The control link of a drone needs one aerial that hangs free of the carbon arms, which block radio. This bracket carries it between two of them. Measure x from the drone's centre along the line midway between the arms, and y to either side.

- It hangs under four clamps with tapped M3 holes at x 319.5, y ±117.2 and x 369.4, y ±137.8 mm.
- The aerial screws onto an elbow SMA bulkhead jack with a 6.35 mm thread, 10 mm long, and an 8 mm nut. Jack and aerial weigh 13 g.
- The aerial points straight down, at least 100 mm from either arm's axis. The arms run at 22.5° to the x line.
- A 2.6 mm cable leaves the jack and needs a place to be tied.
- Rotor wash passes close by.
- 50 a year.

With only 13 g to carry, weight and drag decide the shape. The jack sits on the middle line at x = 354 mm, which puts it 354 x sin 22.5° = 135 mm from each arm's axis.

Around it I draw a wheel of 128 mm diameter: an 18 mm hub, four spokes and a rim, all with 4.5 mm bars. It holds the hub from four sides. In 2 mm aluminium the wheel weighs about 16 g, where a solid disc of that size would weigh 69 g. On each side a wing of three triangles, with bars of the same width, joins the rim to two clamps through 11 mm eyes. The window farthest from the drone's centre in each wing cuts a little into the rim and leaves 3.7 mm of its width, still ample for 13 g. The aerial's cable is tied to one of those bars.

The hub has a 6.5 mm hole for the jack and is wide enough for its nut. A 2 mm plate takes little of the jack's 10 mm thread, so nut and aerial both find room below. The whole is one laser-cut piece of 6061, anodised, with window corners of 1.6 mm radius.

The model, in CadQuery:

```python
"""Whip bracket."""

import math
import cadquery as cq

ARMS = 8
STEP = 360 / ARMS
M3_CLEAR = 3.4
PAD_HOLE_Y = 14
BRACKET_RINGS_AT = (340, 394)
SHEET_T = 2
WINDOW_R = 1.6
BRACKET_EYE_D = 11
WHIP_X, WHEEL_D, WHEEL_BAR, WHEEL_HUB_D, SMA_HOLE = 354, 128, 4.5, 18, 6.5
WHIP_NODES = {"knot": (348, 66), "back": (316, 50), "front": (385, 54)}
SIDES = (1, -1)


def turned(angle, x, y):
    c, s = math.cos(math.radians(angle)), math.sin(math.radians(angle))
    return (x * c - y * s, x * s + y * c)


def ring_eye(r):
    """Where a clamp at distance r along its arm has its tapped hole, in the brief's x and y, on the side where y is positive."""
    return turned(STEP / 2, r, -PAD_HOLE_Y)


BRACKET_EYES = [(x, s * y) for x, y in map(ring_eye, BRACKET_RINGS_AT) for s in SIDES]


def windows(triangles, bar):
    """The openings of a lattice whose bars run along the triangles' sides."""
    openings = cq.Workplane("XY")
    for triangle in triangles:
        a, b, c = (cq.Vector(x, y, 0) for x, y in triangle)
        la, lb, lc = (b - c).Length, (c - a).Length, (a - b).Length
        centre = (a * la + b * lb + c * lc) * (1 / (la + lb + lc))
        shrink = 1 - bar / 2 * (la + lb + lc) / (b - a).cross(c - a).Length
        corners = [(centre + (p - centre) * shrink).toTuple()[:2] for p in (a, b, c)]
        openings = openings.polyline(corners).close()
    return openings.extrude(SHEET_T).edges("|Z").fillet(WINDOW_R)


def truss(rim, triangles, bar):
    """One wing of a bracket and its mirror image: the frame round the nodes of rim, and its openings."""
    wing = (
        cq.Workplane("XY")
        .polyline(rim)
        .close()
        .offset2D(bar / 2)
        .extrude(SHEET_T)
        .mirror("XZ", union=True)
    )
    eyes = cq.Workplane("XY").pushPoints(BRACKET_EYES).circle(BRACKET_EYE_D / 2).extrude(SHEET_T)
    return wing.union(eyes), windows([[(x, s * y) for x, y in t] for t in triangles for s in SIDES], bar)


inner, outer = map(ring_eye, BRACKET_RINGS_AT)
knot, back, front = WHIP_NODES.values()
wings, openings = truss([back, front, outer, inner], [(inner, outer, knot), (inner, knot, back), (outer, front, knot)], WHEEL_BAR)

hub = cq.Workplane("XY", origin=(WHIP_X, 0, 0))
spokes = hub.rect(WHEEL_D, WHEEL_BAR).extrude(SHEET_T).union(hub.rect(WHEEL_BAR, WHEEL_D).extrude(SHEET_T))
quarters = (
    hub.circle(WHEEL_D / 2 - WHEEL_BAR)
    .circle(WHEEL_HUB_D / 2)
    .extrude(SHEET_T)
    .cut(spokes)
    .edges("|Z")
    .fillet(WINDOW_R)
)
wheel = (
    hub.circle(WHEEL_D / 2)
    .circle(SMA_HOLE / 2)  # for an SMA bulkhead jack
    .extrude(SHEET_T)
)
holes = cq.Workplane("XY").pushPoints(BRACKET_EYES).circle(M3_CLEAR / 2).extrude(SHEET_T)

result = wings.union(wheel).cut(openings).cut(quarters).cut(holes)
```
